An electrical enclosure on an indoor rail cart must keep out dust and splashing water to IP54, and its flat lid needs a seal. The lid closes on a flat steel rim, 560 × 300 mm outside and 512 × 252 mm inside. Ten steel posts, 7.1 mm across, stand on the rim and hold the lid exactly 4 mm above it. From the centre, they are at ±268 and ±89.3 mm across by ±138 mm up, and at ±268 by 0. Fitters open the lid now and then, with the enclosure upright, and the seal must not fall out. We need 40 a year.

The posts fix the gap, so the seal only needs the right free thickness. I use closed-cell EPDM sponge, 6 mm thick, which the lid squeezes to 4 mm, by a third. That is soft enough for a thin lid to stay flat between screws up to 179 mm apart, and closed cells do not soak up water.

It is one frame, 556 × 296 mm outside, cut from sheet in one piece, so there are no corner joints to leak. At 40 a year a cutting die is not worth making. The outer edge lies 2 mm inside the rim's, and the inner edge follows the opening, which leaves a band 22 mm wide.

Ten 7.5 mm holes slip over the posts with 0.2 mm all round, and sponge remains on both sides of each. An adhesive back holds the frame on the upright rim while the lid is off.

CAD program (CadQuery, mm):

```python
"""Lid gasket. Self-adhesive closed-cell EPDM sponge, drawn at its free thickness."""

import cadquery as cq

BOX = (560, 300, 140)
RIM_W = 24
LID_POST = (7.1, 6)
GASKET_T = 6
GASKET_INSET = 2


def grid(pitch, centre=(0, 0)):
    """The corners of a rectangular hole pattern, or two holes if one pitch is 0."""
    return sorted({(centre[0] + i * pitch[0] / 2, centre[1] + j * pitch[1] / 2) for i in (-1, 1) for j in (-1, 1)})


LID_SCREWS = [*(((k - 1.5) * (BOX[0] - RIM_W) / 3, s * (BOX[1] - RIM_W) / 2) for s in (-1, 1) for k in range(4)), *grid((BOX[0] - RIM_W, 0))]
inset = GASKET_INSET
hole = LID_POST[0] + 0.4
t = GASKET_T

opening = (
    cq.Workplane("XY")
    .rect(BOX[0] - 2 * RIM_W, BOX[1] - 2 * RIM_W)
    .extrude(t)
    .edges("|Z")
    .fillet(5)
)

frame = (
    cq.Workplane("XY")
    .rect(BOX[0] - 2 * inset, BOX[1] - 2 * inset)
    .extrude(t)
    .cut(opening)
    .cut(cq.Workplane("XY").pushPoints(LID_SCREWS).circle(hole / 2).extrude(t))
)

result = frame
```
